A drone's packed parachute needs a smooth container that it can leave without snagging. The soft pack is 370 mm long, 176 mm wide and 250 mm high and weighs 9 kg. It is pulled out upward. In a catapult launch it presses backward at 10 g, and in turns downward at 9 g.

The container stands on two level beams, 9 mm wide, running fore and aft 60 mm each side of the centre line. It is glued to a rubber strip on each beam, 330 mm long, 8 mm wide and 1 mm thick. Measured from the pack's centre, there is a frame 259 mm ahead and another 302 mm behind. A lifting eye with a round 24 mm base comes up from the structure below, 148 mm ahead of centre, and one parachute strap hooks to it inside. We make 60 aircraft a year.

A deep box with round corners and no seams is what vacuum forming does well, and at 60 a year its tool is cheap. I use polycarbonate, which is tough, with a wall of 2.5 mm after forming. Floor and walls have about 0.23 m² against 0.082 m² at the mouth, so the sheet thins 2.8 times on average. Sheet of 2.5 mm would leave only 0.9 mm; it takes 8 mm sheet, which leaves 2.9 mm, and a plug that pushes it down first so that floor and corners keep their share.

Cut square, the rim and the hole in the floor could catch or cut the nylon. So their edges are rounded to 1 mm on both faces, which the 2.5 mm wall has room for.

The floor is 390 by 184 mm outside and 385 by 179 inside, so the pack has 1.5 mm at each side and 7.5 mm at each end, and can't slide far at launch. The walls are 150 mm high and open out at 4°. That frees the tub from its tool, and it also frees the pack, which loses contact with the walls as soon as it rises. The mouth comes to about 411 by 205 mm, well inside the frames.

Launch puts 9 × 10 × 9.81 = 883 N on the rear wall. The 25 mm radius round the floor and the 35 mm corners stiffen that wall and keep the plastic from thinning to nothing there. One 25 mm hole lets the eye's base through with 0.5 mm all round.

CAD program (CadQuery, mm):

```python
"""Parachute tub.

The origin is the middle of the floor's underside, below the pack's centre, with x aft and z up. TUB_X and EYE_X are measured aft from the aircraft's nose tip.
"""

import cadquery as cq

SKIRT = 20  # the cut for the hollow runs on this far above the mouth
TUB, TUB_X, TUB_WALL, TUB_DRAFT, TUB_CORNER = (390, 184, 150), 2018, 2.5, 4, 25
EYE_X, EYE_HOLE = 1870, 25  # place of the lifting eye, and the hole in the floor for its base
EDGE_R = 1  # rounds the rim and the eye's hole, so that they don't catch or cut the nylon


def tub_body(depth, height):
    outline = (
        cq.Sketch()
        .rect(TUB[0] - 2 * depth, TUB[1] - 2 * depth)
        .vertices()
        .fillet(TUB_CORNER + 10 - depth)
    )
    return (
        cq.Workplane("XY")
        .workplane(offset=depth)
        .placeSketch(outline)
        .extrude(height - depth, taper=-TUB_DRAFT)
        .faces("<Z")
        .edges()
        .fillet(TUB_CORNER - depth)
    )


tub = (
    tub_body(0, TUB[2])
    .cut(tub_body(TUB_WALL, TUB[2] + SKIRT))
    .faces("<Z")
    .workplane(origin=(EYE_X - TUB_X, 0, 0))
    .hole(EYE_HOLE, 8)
)
rim = tub.faces(">Z").edges()
hole = tub.edges(
    cq.selectors.BoxSelector(
        (EYE_X - TUB_X - 1, -1, -1), (EYE_X - TUB_X + 1, 1, TUB_WALL + 1)
    )
)

result = tub.newObject(rim.vals() + hole.vals()).fillet(EDGE_R)
```
